This is the swinging back leg of a small tabletop easel, which the user sets at any angle and clamps by hand.

Measure from the pivot axis, a level M4 screw. The leg sits between two flat, parallel cheeks, 14.5 mm apart, which squeeze it with up to 350 N. The front faces of the cheeks' legs are 7.25 mm ahead of the axis, and a tall picture leans on them, so nothing may stand proud of them with the leg opened up to 46 degrees from the front frame. Folded, the leg lies against a ledge whose back is also 7.25 mm ahead of the axis, about 180 mm down.

In use the axis is 226 to 232 mm above the table. The foot should land at least 80 mm behind it, with nothing beyond 130 mm. Expect a push of 8 N at the foot. It is for indoor use, 20,000 a year, made by a woodworking shop.

The top needs the most thought. The leg runs 12 mm past the pivot to keep wood above the hole, and at 46 degrees a square end would stand nearly 6 mm proud of the front faces. A 50 degree taper over the last 9 mm, blended with an 8 mm radius, keeps it 0.8 mm behind them when the hole is centred on the screw. About 5.5 mm of wood remains above the hole along the grain, at the thinnest place.

The screw has 0.25 mm of play each way in this 4.5 mm hole and as much in the cheeks' holes, so the top can come 0.5 mm further forward. It stays 0.3 mm behind at 46 degrees even with all the play taken up. An 8 mm taper would leave only 0.1 mm when centred, and the top could then stand 0.4 mm proud.

The leg is beech moulding, 14.5 mm wide to fill the gap between the cheeks and 13 mm deep. Half that depth is 6.5 mm, so it folds flat behind the ledge with 0.75 mm to spare. An 8 N push gives about 6 MPa just below the cheeks (8 x 232/300), which is little for beech.

From pivot to foot it measures 248 mm, which lands the foot about 88 to 102 mm behind the axis. At 235 mm it would land less than 40 mm behind at the higher setting. The taper and the 4.5 mm pivot hole are made in one set-up after crosscutting.

CAD program (FreeCAD, mm):

```python
"""Rear leg, standing on its foot at z = 0 with its front to -x; the pivot axis runs along y at z = REAR_DROP."""

import FreeCAD as App
import Part
from FreeCAD import Vector
from math import radians, tan

WIDE = 14.5  # between the two plain sides
THICK = 13  # from the coved face to the chamfered one
COVE_R, COVE_DEEP = 5, 2  # faces forward on the rear leg; inward on the front legs
GROOVE_R, GROOVE_DEEP = 2.5, 1  # narrow groove between the chamfers
CHAMFER = 2.5
EASE = 0.8  # radius of the eased edges
PIVOT_HOLE = 4.5  # M4 clearance, ISO 273
REAR_LONG = 260
REAR_HEAD = 12  # above the pivot
TAPER, TAPER_LONG, BLEND = 50, 9, 8  # keeps its top behind the front legs' faces, even with the screw's play, so that a tall canvas leans on them
REAR_DROP = REAR_LONG - REAR_HEAD
TAPER_WIDE = TAPER_LONG * tan(radians(TAPER))


def prism(points, direction):
    """Extrude the closed polygon through the points."""
    return Part.Face(Part.makePolygon(points + points[:1])).extrude(direction)


def leg_moulding(long):
    """The moulding: the cove faces -x, the chamfers and the narrow groove +x."""
    x, y = THICK / 2, WIDE / 2
    leg = prism([
        Vector(-x, -y, 0),
        Vector(x - CHAMFER, -y, 0),
        Vector(x, -y + CHAMFER, 0),
        Vector(x, y - CHAMFER, 0),
        Vector(x - CHAMFER, y, 0),
        Vector(-x, y, 0),
    ], Vector(0, 0, long))
    cove = Part.makeCylinder(COVE_R, long, Vector(COVE_DEEP - COVE_R - x, 0, 0))
    leg = leg.cut(cove).removeSplitter()
    front_edges = [
        e for e in leg.Edges
        if abs(e.Length - long) < 1e-6 and all(abs(v.X + x) < 1e-6 for v in e.Vertexes)
    ]
    leg = leg.makeFillet(EASE, front_edges)
    groove = Part.makeCylinder(GROOVE_R, long, Vector(x + GROOVE_R - GROOVE_DEEP, 0, 0))
    return leg.cut(groove)


side = prism([
    Vector(-THICK / 2, -WIDE, 0),
    Vector(THICK / 2, -WIDE, 0),
    Vector(THICK / 2, -WIDE, REAR_LONG),
    Vector(TAPER_WIDE - THICK / 2, -WIDE, REAR_LONG),
    Vector(-THICK / 2, -WIDE, REAR_LONG - TAPER_LONG),
], Vector(0, 2 * WIDE, 0))
corner = Vector(-THICK / 2, 0, REAR_LONG - TAPER_LONG)
side = side.makeFillet(BLEND, [e for e in side.Edges if e.CenterOfMass.distanceToPoint(corner) < 1e-6])

pivot = Part.makeCylinder(PIVOT_HOLE / 2, 2 * WIDE, Vector(0, -WIDE, REAR_DROP), Vector(0, 1, 0))

result = leg_moulding(REAR_LONG).common(side).cut(pivot).removeSplitter()
Part.show(result)
```
